- Needed: the front wall of a belt guard, between a bearing housing and a toothed belt; 150 a year.
- Datum: spindle axis (0, 0), x right, y up, on the housing's rear face. The housing reaches x = -50.
- Behind: a 66 mm pulley hub on the axis; the toothed rim begins 5 mm from the face.
- The guard's edge follows (32, -56.5), (63, -26), (63, 26), (26, 63), (-29, 63), (-147, -55), (-147, -92), (-113, -92). Two M4 pillars at (-58, -56) and (-68, -18) carry it.
- Fixing: M4 threads in the housing at (-36, -84) and (36, -84).
- A 75 mm bearing seat lies on the axis, and a 20 mm rubber buffer at (0, -77).
- A motor pulley's 32 mm hub passes at (-117, -66). It slides 4 mm either way in x, and comes in from the left.
- Load: 50 N forward on the guard's left end, which comes in through the pillars. Dry, indoors.

With 5 mm between housing and toothed rim, this can only be a flat plate. I take 2.66 mm DC01, laser-cut and zinc plated, which leaves 2.3 mm to the rim.

The outline follows the guard's edge, so the two close against each other. Only along the bottom does it leave that edge: it runs straight on to (48, -92), to take in both screws.

A 77 mm hole clears the bearing seat by 1 mm and the hub by 5.5 mm. Another of 22 mm clears the buffer. For the motor's hub a round hole would have to be threaded over the pulley. A slot 36 mm wide, open to the left, lets the motor slide in and keeps 2 mm of clearance at the inner end of its adjustment.

The guard on its pillars overhangs the housing by 97 mm. A push of 50 N there bends the plate at the housing's edge. Both screws sit low, so if only the lowest 50 mm carry this, they see 50 x 97/(50 x 2.66²/6) = 82 MPa, which DC01 stands.

CAD program (CadQuery, mm):

```python
"""Belt shield."""

import math
import cadquery as cq

BRACKET_T = 2.66
CLEAR = {3: 3.4, 4: 4.5, 5: 5.5, 6: 6.6, 8: 9}
CAB_Z1 = 708
AXIS_Z = 930
BED_T = 18
BED_SEAT_H = 2
BED_Z0 = CAB_Z1 + BED_SEAT_H
BED_Z = BED_Z0 + BED_T
BLOCK_H = 30
RISER_H = 42
BUFFER_D = 20
PLATE_T = 15
PLATE_Z0 = BED_Z + BLOCK_H + RISER_H
PLATE_Z = PLATE_Z0 + PLATE_T
CENTRE_H = AXIS_Z - PLATE_Z
SPINDLE_BEARING_D = 75
BELT_CENTRES = 134.54
SPIN_DROP = 66
PULLEY_HUB, HUB_ROOM = 32, 2  # the motor's pulley runs so far clear of the belt shield, wherever its slots put it
SPIN_SLOT = 8
SPIN_X = -math.sqrt(BELT_CENTRES**2 - SPIN_DROP**2)
STOCK_BUFFER_Z = 38
BELT_GUARD = [(32, -56.5), (63, -26), (63, 26), (26, 63), (-29, 63), (-147, -55), (-147, -92), (-113, -92)]  # x, y about the spindle
PILLARS = [(-58, -56), (-68, -18)]
SHIELD_SCREWS = [(-36, -84), (36, -84)]

corner = (48, BELT_GUARD[-1][1])
hub_w = PULLEY_HUB + 2 * HUB_ROOM

shield = (
    cq.Workplane("XY")
    .polyline([(48, -41), *BELT_GUARD[1:-1], corner])
    .close()
    .extrude(-BRACKET_T)
    .edges("|Z")
    .edges(cq.selectors.NearestToPointSelector((*corner, -BRACKET_T / 2)))
    .fillet(4)
)
shield = (
    shield
    .pushPoints([(0, 0)])
    .hole(SPINDLE_BEARING_D + 2)
    .pushPoints([(SPIN_X + SPIN_SLOT / 2 - 20, -SPIN_DROP)])
    .slot2D(40 + hub_w, hub_w)
    .cutThruAll()
    .pushPoints([(0, STOCK_BUFFER_Z - CENTRE_H)])
    .hole(BUFFER_D + 2)
    .pushPoints(SHIELD_SCREWS + PILLARS)
    .hole(CLEAR[4])
)

result = shield
```
